The stem joins a hand lever to the ball of a three-way gas valve on a plasma cleaner. It turns 90° either way and keeps room air out of the vacuum.

Heights count from the ball's centre toward the lever. The ball is 10 across and has a slot 2 wide with its floor at 3.2; it slides onto the stem sideways, along that slot, once the stem is in. The brass body guides the stem in a 5 mm hole up to 7, where the bore steps out to 7.1. A washer lies from 8 to 9, an O-ring 5 x 1.5 from 9 to 11 in a 7.3 bore, and a gland of 5 mm bore from 11 to 22. The lever's 5 mm socket runs from 22.5 to 32, with an M3 set screw at 29 that points along the ball's slot.

Turning takes an estimated 0.3 N m; the lever has its own end stops on the body. Air pushes the stem inward with 0.101 × π/4 × 5² = 2 N. Oxygen passes, so no grease. 300 a year.

A seal that turns without grease needs a smooth, clean shaft. The stem is turned from 316 stainless, which runs well in brass and needs no coating under the O-ring. At 4.95 it has 0.05 of play in its guides and squeezes the cord to 1.175, or 22%. Both journals are cut in one chucking, so the seal runs true.

A collar 6.8 across fills the space from 7 to 8. It rests on the body's step against the air's 2 N, and the washer and gland above it keep the stem from being pulled out.

The lower end is milled to a tongue 1.9 thick, from 3.4 to 5.2. It lets the ball slide on sideways and stays 0.2 off the slot's floor. At 0.3 N m its shear stress is 300 / (0.26 × 4.95 × 1.9²) = 65 MPa.

The top 7 mm has a flat for the set screw, so the lever cannot slip round. The tip is tapered over 0.7 to lead it through the O-ring.

CAD program (FreeCAD, mm):

```python
"""Valve stem."""

import FreeCAD as App
import Part
from FreeCAD import Vector

FLAT = 0.5  # how far the set screw's flat lies inside the 5 mm circle; 0.475 deep in the 4.95 shaft
BALL_D = 10
BALL_SLOT = 2
BALL_SLOT_Z = 3.2
STEM_D, STEM_PLAY, COLLAR_Z, STEM_COLLAR_D, STEM_COLLAR_T = 5, 0.05, 7, 6.8, 1
STEM_LEAD_L, STEM_LEAD = 0.7, 0.4  # length of the tip's taper, and what it takes off the radius
TONGUE_W, TONGUE_Z = BALL_SLOT - 0.1, (BALL_SLOT_Z + 0.2, BALL_D / 2 + 0.2)  # the stem's end, which turns the ball
THRUST_Z = COLLAR_Z + STEM_COLLAR_T
LEVER_Z = 22.5
STEM_SOCKET, STEM_FLAT_L = 9.5, 7
STEM_TOP = LEVER_Z + STEM_SOCKET


def block(xs, ys, zs):
    size = [abs(s[1] - s[0]) for s in (xs, ys, zs)]
    return Part.makeBox(*size, Vector(min(xs), min(ys), min(zs)))


def stem_flat(d, top):
    """The flat on -x that a handle's set screw bears on."""
    return block((-d, FLAT - d / 2), (-d, d), (top - STEM_FLAT_L, top))


r, foot, collar = (STEM_D - STEM_PLAY) / 2, TONGUE_Z[0], STEM_COLLAR_D / 2
lead_z = STEM_TOP - STEM_LEAD_L

stem = Part.makeCylinder(r, lead_z - foot, Vector(0, 0, foot))
stem = stem.multiFuse([
    Part.makeCylinder(collar, THRUST_Z - COLLAR_Z, Vector(0, 0, COLLAR_Z)),
    Part.makeCone(r, r - STEM_LEAD, STEM_LEAD_L, Vector(0, 0, lead_z)),
]).removeSplitter()
for side in (-1, 1):
    stem = stem.cut(block((-STEM_D, STEM_D), (side * TONGUE_W / 2, side * STEM_D), TONGUE_Z))
stem = stem.cut(stem_flat(STEM_D, STEM_TOP))

result = stem.removeSplitter()
Part.show(result)
```
